Under the lid of a robot mower, pairs of push keys work switches on a circuit board and must keep hose water away from it; two pairs per mower make 120,000 pieces a year. Each pair sits under a 2.4 mm plastic deck with two 11.6 mm holes 26 mm apart, and the board's face lies 8.5 mm below the deck's underside, with a switch under each hole that needs 5 mm of height. A display begins 14 mm to one side of the line through the holes, fingers press lightly, often wet, and the keys should be easy to feel above the deck.

One piece can be key, return spring and seal if it is rubber, so both keys are pressed in silicone on a common frame. The frame is 18 × 44 mm and fills the space between deck and board, which hold it without screws or glue.

A bead 0.5 mm high runs round its top. The frame is 8.5 mm tall, as much as the gap, so the pad is squeezed by the bead's 0.5 mm, and the bead seals round both holes. Most of the squeeze goes into the side walls, which are 17 times as tall as the bead and only about 1.5 times as wide: they give some 0.45 mm, and the keys sink with them. The side walls are up to 1.8 mm thick.

Each key is 11 mm across at its foot, 0.3 mm clear of its hole all round, and rises 4 mm, so in the squeezed pad it stands about 1.15 mm proud of the deck. It hangs in a 0.5 mm membrane that brings it back. Only 1.7 mm of this lies free between key and side wall, so a membrane of 1.2 mm would be too stiff for a light press: it would take roughly 3 N to sink the half millimetre that works a switch, on top of the switch's own force. At 0.5 mm that is under 1 N. A 3.5 mm plunger reaches down from the key. It ends 5.7 mm above the foot of the unsqueezed frame, and about 5.25 mm above the board once the walls have given, which leaves about 0.25 mm over the 5 mm switch. A plunger 0.5 mm longer would clear the switch only in the unsqueezed pad; in the mower it would end about 4.75 mm above the board and press on the switch all the time. The key is hollow round the plunger, which saves rubber and curing time.

CAD program (OpenSCAD, mm):

```openscad
// Key pad. Two rubber keys on a frame.

$fn = 96;

DRAFT = 1;
HUNG = 8.5;
KEY_PITCH = 26;
KEY_D = 11;
eps = 0.01;

keys = [for (s = [-1, 1]) [0, s * KEY_PITCH / 2]];
plan = [KEY_D + 7, KEY_PITCH + KEY_D + 7, 4];  // width, length, corner radius

function lean(height, draft = DRAFT) = abs(height) * tan(draft);

// d across at z0, narrowing toward z1; a negative draft widens it.
// over carries the same slope on past z0.
module cone(at, z0, z1, d, draft, over = 0) {
    translate([at[0], at[1], z0])
        mirror([0, 0, z1 < z0 ? 1 : 0])
            translate([0, 0, -over])
                cylinder(h = abs(z1 - z0) + over,
                         r1 = d / 2 + lean(over, draft),
                         r2 = d / 2 - lean(z1 - z0, draft));
}

// Narrows from z0 to z1 by its draft.
module prism(size, z0, z1, inset = 0, draft = DRAFT) {
    r = size[2];
    hull()
        for (x = [-1, 1], y = [-1, 1])
            cone([x * (size[0] / 2 - r), y * (size[1] / 2 - r)],
                 z0, z1, 2 * (r - inset), draft);
}

module rim() {
    difference() {
        prism(plan, 0, 0.5, 0.2, 20);
        prism(plan, -1, 1, 1.4, 0);
    }
}

union() {
    difference() {
        union() {
            prism(plan, 0, -HUNG);
            rim();
            for (p = keys) cone(p, 0, 4, KEY_D, 3);
        }
        prism(plan, -0.5, -HUNG - 1, 1.8, -DRAFT);  // leaves a membrane thin enough for a light press
        for (p = keys) cone(p, -0.5, 2, KEY_D - 3, 3, over = eps);
    }
    for (p = keys) cone(p, 2, -2.8, 3.5, 3, over = eps);  // plungers, which clear the switches in the squeezed pad
}
```
